In a saxophone the bell stands beside the body, and a knock on it would strain the joint at the bottom. A brace must tie the two together higher up.

Datum: the body's axis at its lower end; x toward the bell, z up, y sideways.

- Body: a brass cone, 19 mm outside radius at z = 197, falling 0.028 mm per mm. Soldering is possible here, before the keys are fitted.
- Bell: carries a 3 mm thick lug in the plane y = 0, with a 3.2 mm hole at about x = 56, z = 185. The bell comes last, when heat would spoil pads.
- Key shafts run between the tubes, up to y = 9 for x from 25 to 48.
- Load: 50 N between the tubes.
- 3,000 a year.

The keys block the direct way, so the brace goes round them: its flat frame lies at y = 13 to 17, clear of the shafts. Two feet reach in to the body and a boss reaches in to the bell's lug.

The feet are hollowed to the cone and soldered, 20 mm apart in height, so the brace can't rock. The bell end is an 8 mm boss with an M3 thread, since that joint must be made cold. Its face meets the lug at y = 1.5.

Feet, boss and frame point different ways, so it is an investment casting in brass CC754S, tapped afterwards and painted. The frame's middle is a ring of 30 mm outside and 4 × 4 mm section.

The load acts about 15 mm beside the frame. The 5 × 4 mm arm to the boss takes all of it: 50 × 15 / 13.3 mm³ = 56 MPa, plus 2.5 MPa direct.

The part in FreeCAD (millimetres):

```python
"""Bell brace."""

from math import radians, tan

import FreeCAD as App
import Part
from FreeCAD import Vector


def arc(r, turn):
    return r * radians(abs(turn)), turn


def moved(x, y, z):
    return App.Placement(Vector(x, y, z), App.Rotation())


def turned(angle):
    return App.Placement(Vector(0, 0, 0), App.Rotation(Vector(0, 1, 0), angle))


BODY_L, BODY_D, TOP_D = 456, 49, 23.5
TAPER = (BODY_D - TOP_D) / 2 / BODY_L
BOW = [(10, 0), arc(41.5, -178), (27, 0)]  # legs of the centre line: length, turn
BOW_L = sum(length for length, _ in BOW)
BELL_L, BELL_TAPER, BELL_R = 126, 0.012, BODY_D / 2 + TAPER * BOW_L
THROAT, THROAT_R, THROAT_SLOPE = moved(101.5, 0, 192) * turned(38), 41, 26
ARM_T = 3
BRACE_AT, BRACE_D, BRACE_Y, BRACE_T, BRACE_EYE = (37, 197), 30, 17, 4, 6


def walk(place, legs):
    """The section at the end of a centre line."""
    for length, turn in legs:
        if turn:
            r = length / radians(turn)
            place = place * moved(r, 0, 0) * turned(turn) * moved(-r, 0, 0)
        else:
            place = place * moved(0, 0, length)
    return place


def at(place, x=0, y=0, z=0):
    return place.multVec(Vector(x, y, z))


def way(place, x=0, y=0, z=1):
    return at(place, x, y, z) - at(place)


def brace_eye():
    """Beside the seam of the bell that faces the body, as x and z."""
    top = walk(turned(180), BOW + [(BELL_L, 0)])
    r = BELL_R + BELL_TAPER * BELL_L
    curve = Part.BSplineCurve()
    curve.interpolate(
        Points=[at(top, -r), at(THROAT, -THROAT_R)],
        InitialTangent=way(top, -BELL_TAPER),
        FinalTangent=way(THROAT, -tan(radians(THROAT_SLOPE))),
    )
    outline = curve.toShape()
    a, b = [
        outline.valueAt(outline.getParameterByLength(outline.Length * part))
        for part in (4 / 8, 5 / 8)
    ]
    along = (b - a).normalize()
    middle = (a + b) * 0.5
    return middle.x - BRACE_EYE * along.z, middle.z + BRACE_EYE * along.x


def back(x, z):
    """The flat back of the brace, on the side away from the body; extrusions run from it toward -y."""
    return Vector(x, BRACE_Y, z)


def disc(centre, r, depth):
    return Part.makeCylinder(r, depth, back(*centre), Vector(0, -1, 0))


def stroke(a, b, w):
    """A round-ended band along a line."""
    a, b = back(*a), back(*b)
    along = (b - a).normalize() * (w / 2)
    side = Vector(-along.z, 0, along.x)
    outline = Part.Wire([
        Part.LineSegment(a + side, b + side).toShape(),
        Part.Arc(b + side, b + along, b - side).toShape(),
        Part.LineSegment(b - side, a - side).toShape(),
        Part.Arc(a - side, a - along, a + side).toShape(),
    ])
    return Part.Face(outline).extrude(Vector(0, -BRACE_T, 0))


def brace_foot(x, z):
    block = Part.makeBox(11, 2 * BRACE_T, 9, Vector(x - 11 / 2, BRACE_Y - 2 * BRACE_T, z - 9 / 2))
    return block.makeFillet(1, [e for e in block.Edges if e.BoundBox.YLength > BRACE_T])


def brace_form(eye):
    """A ring, flat at the back, with two feet for the body and a boss for the bell."""
    x, z = BRACE_AT
    brace = disc(BRACE_AT, BRACE_D / 2, BRACE_T)
    for foot in ((10, z + 11), (10, z - 11), eye):
        brace = brace.fuse(stroke(BRACE_AT, foot, 5))
    brace = brace.cut(disc(BRACE_AT, BRACE_D / 2 - BRACE_T, BRACE_T))

    feet = [brace_foot(15, z + 10), brace_foot(15, z - 10)]
    boss = disc(eye, 4, BRACE_Y - ARM_T / 2)
    body = Part.makeCone(BODY_D / 2, TOP_D / 2, BODY_L)
    return brace.multiFuse(feet + [boss]).cut(body)


eye = brace_eye()
result = brace_form(eye).cut(disc(eye, 3 / 2, BRACE_Y)).removeSplitter()
Part.show(result)
```
